We need 4,000 terminal tags a year. Each connects one end of a contactor coil (230 V, 0.16 A) to the control wiring. The coil's fine lead is soldered to it; the wires come on M3 fork lugs under a screw.

Datum is the axis of a 3 mm plastic peg, 3 mm high, that locates the tag on its flat seat. The screw's axis is 12 mm outward from the peg, over a 3.4 mm clearance hole, and the screw is M3 x 6. The coil lead lands 5 mm inward. A housing wall crosses the tag from 3.5 to 6 mm outward and leaves a slot 10.6 mm wide and 3.1 mm high, which must keep the tag on its peg. Near the screw the tag lies between plastic walls 10.4 mm apart. The space runs from 21 mm inward to 21 mm outward. A second tag lies alongside at 15 mm pitch.

Current is no issue at 0.16 A; the thread and the slot decide the shape. I blank the tag from 3 mm brass C260, which blanks and solders well, then tap it and tin it for the solder joint.

At 3 mm thick it holds six turns of M3 thread, so no nut is needed. It also fills the 3.1 mm slot to within 0.1 mm, so it can't climb off the 3 mm peg. A 3.3 mm hole drops over that peg and takes the push when the screw is tightened, together with the side walls.

The tag is 10 mm wide, 0.2 mm clear of each wall, and leaves 5 mm to its neighbour. It is 26.5 mm long: 10 mm inward of the peg for the soldered lead and 16.5 mm outward, which puts 4.5 mm of metal beyond the screw's axis. The corners have a 1 mm radius.

CAD program (CadQuery, mm):

```python
"""Coil tag. Y points outward and the peg's axis is at Y = 50; the underside, on the seat, is at Z = 0."""

import cadquery as cq

FOOT_L = 133
FOOT_Y = 62
TAG_W = 10
TAG_T = 3
TAG_FROM = 40
TAG_PEG_Y = 50

length = FOOT_L / 2 - TAG_FROM
result = (
    cq.Workplane("XY")
    .center(0, TAG_FROM + length / 2)
    .rect(TAG_W, length)
    .extrude(TAG_T)
    .edges("|Z")
    .fillet(1)
    .cut(cq.Workplane("XY").center(0, TAG_PEG_Y).circle(3.3 / 2).extrude(TAG_T))
    .cut(cq.Workplane("XY").center(0, FOOT_Y).circle(3 / 2).extrude(TAG_T))  # M3
)
```
